- Covers the front of a robotic mower's console and carries two rain electrodes.
- Datum: x rearward from the drive axle, z up from the ground, y from the centreline.
- Front neighbour ends at x −353 at its foot, leaning 7° forward: half widths 68, 56 and 46 mm at foot, middle and roof edge; top at z 319.
- Rear neighbour's roof is at z 316.8, half width 79 at z 266. Its front edge runs across at x −267, and steps back to −253.5 within 30 mm of the centreline.
- It stands on the lid at z 212. A raised part of the lid, top at z 290, has holes for 4 mm screws driven from below at (−315, ±32) and (−283, ±48).
- Electrodes: shank 2.5 × 12 mm, head 4 × 1.2 mm, at x −262, y ±3.5. Rain must bridge them.
- No screws may show. Sun, rain, unpainted.
- 10,000 a year.

With no screws allowed on top, the fixing hangs under the roof: four bosses reach down to z 290 and take the screws from inside the lid. The cover itself is an arch with 3 mm walls, open at both ends, so cavity and core part straight up and down. ASA keeps in the sun without paint.

The roof curves to a 300 mm radius, so water runs off to the sides. Shallow lengthwise grooves, 21.5 mm apart and about 1 mm deep, leave at least 1.8 mm of wall.

The electrodes need a flat, thick place. I put them on the tongue that fills the rear neighbour's step, over a pad that reaches down to z 309 and supports their shanks. Their heads stand about 0.6 mm proud and 3 mm apart, so a drop can bridge them. The middle groove stops at x −281, 19 mm short of them, and so doesn't drain onto the pair.

The model, in CadQuery:

```python
"""Nose cover."""

import math
import cadquery as cq

WALL = 3
DRAFT = 1
RIB_DRAFT = 0.6
BOSS_D = 8
PILOT_D = 3.2
SIDES = (-1, 1)
CROWN_R, GROOVE_PITCH, GROOVE_R, GROOVE_DEPTH = 300, 21.5, 11, 1
NOSE = [(-352.5, 7, 319, (68, 56, 46)), (-250, 0, 316.3, (86, 82.5, 75.5))]
HOOD = [(-272, 0, 316.8, (79, 76, 72)), (-111.4, 0.7, 313.2, (79, 76.5, 73))]
HOOD_SEAM = [(-267.5, 100), (-267.5, 46), (-254, 30)]
RAIN_PINS = [(-262, side * 3.5) for side in SIDES]
NOSE_GATE = (-271, 82.3)
ROOF_Z = 212
DECK_Z = 266
LOFT_Z = 290
NOSE_SCREWS = [(x, side * y) for x, y in ((-315, 32), (-283, 48)) for side in SIDES]


def tan(degrees):
    return math.tan(math.radians(degrees))


def both(half):
    """An outline from its points on one side of y = 0."""
    return [(x, -y) for x, y in half] + half[::-1]


def peg(at, z0, z1, d, draft=RIB_DRAFT):
    """A boss or cored hole that has the diameter d at z1 and widens toward z0."""
    height = abs(z1 - z0)
    return cq.Solid.makeCone(
        d / 2 + height * tan(draft), d / 2, height, cq.Vector(*at, z0), cq.Vector(0, 0, z1 - z0)
    )


def console_section(row, foot, inset=0, crown=CROWN_R, shift=0, below=0, crease=2.5):
    """A section of a console cover that stands on the height foot."""
    x, lean, top, widths = row
    stretch = 1 / math.cos(math.radians(lean))
    low, middle, high = (w - inset for w in widths)
    top, base = (top - inset - foot) * stretch, -below * stretch
    edge = top - high**2 / (2 * crown)
    section = (
        cq.Workplane("XY")
        .moveTo(-low, base)
        .lineTo(low, base)
        .threePointArc((middle, (edge + base) / 2), (high, edge))
        .threePointArc((0, top), (-high, edge))
        .threePointArc((-middle, (edge + base) / 2), (-low, base))
        .close()
    )
    wire = section.val().fillet2D(max(crease - inset, 1), section.vertices(">Y").vals())
    plane = cq.Plane(origin=(x + shift, 0, foot), xDir=(0, 1, 0), normal=(1, 0, tan(lean)))
    return wire.moved(cq.Location(plane))


def cover(rows, foot, bosses, boss_z):
    """An arched cover, open at both ends, with screw bosses under its roof."""
    outside = cq.Solid.makeLoft([console_section(row, foot) for row in rows], True)
    room = cq.Solid.makeLoft(
        [console_section(row, foot, WALL, shift=shift, below=1) for row, shift in zip(rows, (-1, 1))], True
    )
    for at in bosses:
        room = room.cut(peg(at, 320, boss_z, BOSS_D - 0.5).cut(peg(at, boss_z, 320, PILOT_D - 0.4)))
    return cq.Workplane(obj=outside.cut(room))


def grooves(centre_end=-100):
    (x0, _, z0, _), (x1, _, z1, _) = NOSE[0], HOOD[1]
    way = cq.Vector(x1 - x0, 0, z1 - z0).normalized()
    cutters = []
    for k in range(-3, 4):
        y = k * GROOVE_PITCH
        start = cq.Vector(x0, y, z0 - y**2 / (2 * CROWN_R) + GROOVE_R - GROOVE_DEPTH - 0.2) - way * 25
        cutters.append(cq.Solid.makeCylinder(GROOVE_R, (-100 if k else centre_end) - start.x, start, way))
    return cutters


def ahead_of_seam():
    return (
        cq.Workplane("XY", origin=(60 * tan(RIB_DRAFT), 0, DECK_Z - 60))
        .polyline(both([(-420, 100), *HOOD_SEAM]))
        .close()
        .extrude(330 - (DECK_Z - 60), taper=RIB_DRAFT)
    )


def gate_pad(at, foot, length):
    """An upright land on a leaning wall, on which the gate is cut off flush."""
    return cq.Workplane("XY", origin=(*at, foot)).rect(length, 2).extrude(2.5, taper=RIB_DRAFT)


nose = cover(NOSE, ROOF_Z, NOSE_SCREWS, LOFT_Z).intersect(ahead_of_seam())
for groove in grooves(centre_end=-281):
    nose = nose.cut(cq.Workplane(obj=groove))
nose = nose.union(gate_pad(NOSE_GATE, ROOF_Z, 6))

# seat of the rain pins
seat = (
    cq.Workplane("XY", origin=(RAIN_PINS[0][0], 0, 315))
    .placeSketch(cq.Sketch().rect(6, 13).vertices().fillet(2.5))
    .extrude(309 - 315, taper=DRAFT)
)
nose = nose.union(seat)
for z, d in ((305, 2.6), (316, 4.2)):
    nose = nose.cut(cq.Workplane("XY", origin=(0, 0, z)).pushPoints(RAIN_PINS).circle(d / 2).extrude(320 - z))

result = nose
```
